Design the forward cross member of an ROV's frame. It carries the front of the camera hull, joins the two frame sides, and stands on the shell's floor above a skid crossbar. It works flooded, in sea water. We need 30 a year.

Datum: centre line y = 0, ground z = 0.
- Hull: anodised aluminium, 200 mm diameter, axis at z = 246, resting on this part.
- Frame sides: inner faces at y = ±65, each with M5 screws from outside at z = 50 and 140.
- Floor: z = 17, with M6 screws from below at y = ±45. It is flat out to y = ±58, where the shell's corners begin to rise with a 17 mm inside radius.
- Two trim weights of about 0.34 kg hang on the front face by M5 screws at y = ±32, z = 32 and 53.

Worst load: the vehicle is hauled over sideways. Allow half of 465 N m through this part's feet, which is 2.6 kN on one M6 screw.

HDPE does not corrode, does not scratch the hull's anodising and puts no second metal against it. The part is routed from 15 mm plate in one outline, with a 100 mm radius hollow for the hull.

Threads cut in the plate's edge would be weak in this plastic, so the frame and floor screws pull on steel barrel nuts in cross holes: 10 mm ones 14 mm in for the M5, and 12 mm ones 17 mm up for the M6. A 14 mm long M6 nut bears on 12 x 14 less its screw hole, 134 mm², so 2.6 kN gives 19 MPa. That is high for polyethylene and calls for a proof load. The light trim weights do hang on M5 threads tapped through the plate.

A 76 x 56 mm window lets water through. It leaves 23 mm under the hull and 27 mm at each side, enough to surround the barrel nuts. The foot's outer corners are cut off at 45°.

The model, in build123d:

```python
"""Saddle, drawn flat: x is the brief's y, y is its z, and the thickness runs aft from the front face at z = 0."""

from collections import namedtuple
from build123d import *

AXIS_Z = 246  # the hull's axis above the ground
WALL = 3
BELLY_Z = 14
BELLY_BOLT_Y = 45
WEIGHT_PITCH = 64
BOW_WEIGHT_ZS = (32, 53)
Hull = namedtuple("Hull", "r wall bore inner flange plate length")  # bore: radius at the seals
CAMERA_HULL = Hull(100, 6, 94, 82, 15, 18, 120)
PORT_THREAD = 11.11
PLATE_T = 15
FRAME_HALF = 65
FLOOR_Z = BELLY_Z + WALL
RAIL_SCREW_ZS = (50, 140)
BARREL_D, BARREL_AT = {5: 10, 6: 12}, {5: 14, 6: 17}  # by thread: barrel nuts take the screws that enter the edges of the polyethylene plates
THREADS = {3: (0.5, 2.5, 3.4), 4: (0.7, 3.3, 4.5), 5: (0.8, 4.2, 5.5), 6: (1, 5, 6.6), PORT_THREAD: (1.27, 9.9, 12)}
Bore = namedtuple("Bore", "at along d depth tap thread sink ream through", defaults=(0, 0, 0, False, False))
UP, DOWN = (0, 0, 1), (0, 0, -1)


def plain(at, along, d, depth, sink=0, ream=False):
    return Bore(at, along, d, depth + 1, sink=sink, ream=ream, through=True)


def tapped(at, along, size, thread, through=False):
    pitch, drill, _ = THREADS[size]
    thread += 2.5 * pitch * through
    return Bore(at, along, drill, thread + 2 * pitch, size, thread, through=through)


def cutters(bores):
    """What drill, tap and countersink take away."""
    solids = []
    for b in bores:
        r = (b.tap or b.d) / 2
        mouth = [(b.sink / 2, 0), (r, b.sink / 2 - r)] if b.sink else [(r, 0)]
        thread = [(r, b.thread), (b.d / 2, b.thread)] if b.tap else []
        point = [(b.d / 2, b.depth), (0, b.depth + 0.3 * b.d)]
        with BuildPart() as cutter:
            revolve(half_section([(0, 0), *mouth, *thread, *point]), Axis.Z)
        solids.append(Plane(b.at, z_dir=b.along) * cutter.solid())
    return solids


def chamfered(points):
    """The corners of a closed outline; a third number is the chamfer at that corner."""
    out = []
    for before, corner, after in zip([points[-1], *points], points, [*points[1:], points[0]]):
        here = Vector(corner[:2])
        ends = [here + (Vector(p[:2]) - here).normalized() * corner[2] for p in (before, after)] if len(corner) > 2 else [here]
        out += [(p.X, p.Y) for p in ends]
    return out


def outline(points, plane=Plane.XY):
    """A closed outline; a third number is the radius at that corner."""
    turn = sum(a[0] * b[1] - b[0] * a[1] for a, b in zip(points, [*points[1:], points[0]]))
    with BuildSketch(plane) as sketch:
        Polygon(*[p[:2] for p in points[::1 if turn > 0 else -1]], align=None)
        for x, y, *radius in points:
            if any(radius):
                fillet(sketch.vertices().sort_by_distance((x, y))[0], radius[0])
    return sketch.sketch


def half_section(profile, grooves=()):
    """Half the section of a turned piece: corners (r, z, chamfer) and grooves (root r, mouth r, from, to)."""
    with BuildSketch(Plane.XZ) as sketch:
        add(outline(chamfered(profile)))
        for root, mouth, start, end in grooves:
            with Locations(((root + mouth) / 2, (start + end) / 2)):
                Rectangle(abs(mouth - root), end - start, mode=Mode.SUBTRACT)
    return sketch.sketch


def both_flanks(half):
    return [*half, *[(-y, z, *r) for y, z, *r in half[::-1]]]


def barrel_seat(at, along, size):
    """A screw's hole in the edge of a plate, and the cross hole for its barrel nut."""
    nut = Vector(at) + Vector(along) * BARREL_AT[size]
    return [Bore((*at, PLATE_T / 2), (*along, 0), THREADS[size][2], BARREL_AT[size] + 8), plain((nut.X, nut.Y, PLATE_T), DOWN, BARREL_D[size], PLATE_T)]


RAIL_BORES = [bore for side in (-1, 1) for z in RAIL_SCREW_ZS for bore in barrel_seat((side * FRAME_HALF, z), (-side, 0), 5)]
FOOT_BORES = [bore for side in (-1, 1) for bore in barrel_seat((side * BELLY_BOLT_Y, FLOOR_Z), (0, 1), 6)]
FOOT = [(55, FLOOR_Z), (FRAME_HALF, FLOOR_Z + 10)]
WEIGHT_TAPS = [tapped((side * WEIGHT_PITCH / 2, z, 0), UP, 5, PLATE_T, True) for z in BOW_WEIGHT_ZS for side in (-1, 1)]
SADDLE_BORES = RAIL_BORES + FOOT_BORES + WEIGHT_TAPS


def saddle_plan():
    with BuildSketch() as plan:
        add(outline(both_flanks([*FOOT, (FRAME_HALF, 165)])))
        with Locations((0, AXIS_Z)):
            Circle(CAMERA_HULL.r, mode=Mode.SUBTRACT)
        with Locations((0, 95)):
            RectangleRounded(76, 56, 15, mode=Mode.SUBTRACT)
    return plan.sketch


plan = saddle_plan()
bores = SADDLE_BORES
t = PLATE_T

with BuildPart() as part:
    extrude(plan, t)
    add(cutters(bores), mode=Mode.SUBTRACT)

result = part.part
```
